The upper deck of a folding quadcopter's frame. It closes the frame over the arms and carries the autopilot. Datum: frame centre, +y to the tail; all places in mm.

- M3 posts below at (±55.8, −42.1), (±70.6, −84.2), (±66.1, −88.2), (±50, 0.7), (±43.1, 1.9), (±16.6, 63), (±59.9, 73.7), (±63.5, 68.9), (±12.7, 106) and (±5.8, 107.6).
- Nose bracket on top: M3 at (±19.5, −79) and (±25, −115).
- Autopilot guard: M3 at (±21, −12) and (±21, 6).
- Compass mast: four M2.5 on a 16 mm circle round (0, 78), at 45°.
- Rubber mounts, 14 mm across, pass at (±33, −98).
- Leads pass near (0, −42), (−15.5, 44) and (±40.5, 24).
- At full thrust each arm presses up under the plate with 120 N, at (±83.5, −72.4) or (±49.3, 87.7), through a clip that its outer post pair holds, and pulls its pivot, at (±55.8, −42.1) or (±16.6, 63), down with 100 N.
- The shop can't machine carbon laminate.
- 150 a year.

Twenty-eight M3 places, four M2.5 ones and a light, stiff sheet are wanted, without carbon. A circuit-board supplier delivers FR4 already routed and drilled, so the outline can be as free as the loads ask.

The plate is 2 mm thick. Across a front arm, 14 mm out from its pivot and 27 mm short of the lift, the windows leave about 43 mm of sheet. If the plate takes the whole lift, that section is stressed to 6 × 120 × 27 / (43 × 2²) = 113 MPa on average, about a third of the 345 MPa that FR4 bears in bending. The lower deck takes a share through the posts, but the stress peaks beside the windows; that estimate is to be tested.

The flanks reach out past the outer post pairs, over the arms' clips, and draw in between them. At the nose the plate becomes a fork. Its prongs carry the bracket's front bolts and leave an 18 mm gap on each side for the 14 mm rubber mounts, at least 2 mm clear of them.

Leads get rounded slots: 27 × 11 mm before the autopilot, 6 × 10 mm for the compass plug and 6 × 26 mm at each side. Four windows a side take out weight between the posts. Outside corners have 2.5 mm radii. M3 holes are 3.2 mm and M2.5 holes 2.9 mm.

The model, in CadQuery:

```python
"""Top plate."""

import math
import cadquery as cq

SIDES = (1, -1)
M25 = 2.5
M3 = 3
CLEAR = {M25: 2.9, M3: 3.2}
TOP_T = 2
PLATE_R, WINDOW_R = 2.5, 1.5
FLANK = [(42, -105), (47, -101), (54, -88), (60, -88.5), (67, -95), (93, -70), (88, -56), (73, -33), (68, -14), (57, 1), (52, 7), (52, 46), (64, 62), (69, 69), (55, 87), (45, 100)]
TOP_NOSE = [(13.5, -82), (13.5, -110), (22, -121), (30, -121), (30, -110), (24, -105), (24, -88), (42, -88)]  # a fork under the nose bracket, round the rubber mounts
TOP_TAIL = [(25, 100), (18, 113)]
WINDOWS = [
    [(47, -68), (54, -49), (58, -49), (70, -66), (64, -73)],
    [(36, -45), (36, -27), (42, -21), (59, -21), (60, -28), (48, -29), (41, -45)],
    [(65, -37), (71, -37), (83, -55), (79, -59), (65, -44)],
    [(24, 53), (39, 51), (46, 69), (41, 75), (24, 72)],
]
SIDE_SLOT = (40.5, 24, 6, 26)  # x, y, wide, long
LEAD_SLOT = (0, -42.5, 27, 11)
PUCK_SLOT = (-15.5, 44, 6, 10)  # behind the autopilot; the plug of the puck's lead passes it
MOTOR_RADIUS = 290  # 580 diagonal
FRONT_ARM, FRONT_HEADING, FRONT_FOLD = 221, -47.5, 127  # pivot to motor; the right arms, from +x
REAR_ARM, REAR_HEADING, REAR_FOLD = 236, 37, 40
CLIP_RADIUS = 41
CLIP_POSTS = (17.5, 23.5)
PARK_POSTS = (13.5, 20.5)
BRIDGE_BOLTS = [(x, y) for x in (-21, 21) for y in (-12, 6)]
MAST_Y = 78
MAST_BOLTS = 16
NOSE_POST, NOSE_BOLT = (19.5, -79), (25, -115)


def polar(radius, degrees):
    return radius * math.cos(math.radians(degrees)), radius * math.sin(math.radians(degrees))


def cross(diameter):
    """Four places on a circle, at 45 degrees to the axes."""
    return [polar(diameter / 2, 45 + 90 * k) for k in range(4)]


def both_sides(points):
    return [(side * x, y) for side in SIDES for x, y in points]


def symmetric(half):
    return [*half, *[(-x, y) for x, y in reversed(half)]]


def arm_posts(motor_angle, length, heading, fold):
    """The pivot of a right arm and the posts of its open and folded clips."""
    (mx, my), (dx, dy) = polar(MOTOR_RADIUS, motor_angle), polar(length, heading)
    px, py = mx - dx, my - dy
    places = [(px, py)]
    for angle, turn, posts in [(heading, -90, CLIP_POSTS), (heading + fold, 90, PARK_POSTS)]:
        cx, cy = polar(CLIP_RADIUS, angle)
        for at in posts:
            x, y = polar(at, angle + turn)
            places.append((px + cx + x, py + cy + y))
    return places


POSTS = both_sides(arm_posts(-45, FRONT_ARM, FRONT_HEADING, FRONT_FOLD) + arm_posts(45, REAR_ARM, REAR_HEADING, REAR_FOLD))
NOSE_POSTS, NOSE_BOLTS = both_sides([NOSE_POST]), both_sides([NOSE_BOLT])
MAST_HOLES = [(x, MAST_Y + y) for x, y in cross(MAST_BOLTS)]


def rounded(points, radius):
    """A polygon with all its corners rounded."""
    return cq.Sketch().polygon([*points, points[0]]).vertices().fillet(radius).reset()


def make_frame_plate(outline, thickness, windows, slots, holes):
    plate = cq.Workplane("XY").placeSketch(rounded(outline, PLATE_R)).extrude(thickness)
    for window in windows:
        opening = cq.Workplane("XY").placeSketch(rounded(window, WINDOW_R)).extrude(thickness)
        plate = plate.cut(opening).cut(opening.mirror("YZ"))
    for x, y, wide, long in slots:
        plate = plate.cut(cq.Workplane("XY").center(x, y).rect(wide, long).extrude(thickness).edges("|Z").fillet(PLATE_R))
    for places, d in holes:
        plate = plate.faces(">Z").workplane(origin=(0, 0, 0)).pushPoints(places).hole(d)
    return plate


slots = [LEAD_SLOT, PUCK_SLOT, *[(side * SIDE_SLOT[0], *SIDE_SLOT[1:]) for side in SIDES]]

result = make_frame_plate(symmetric(TOP_NOSE + FLANK + TOP_TAIL), TOP_T, WINDOWS, slots, [(POSTS + NOSE_POSTS + NOSE_BOLTS + BRIDGE_BOLTS, CLEAR[M3]), (MAST_HOLES, CLEAR[M25])])
```
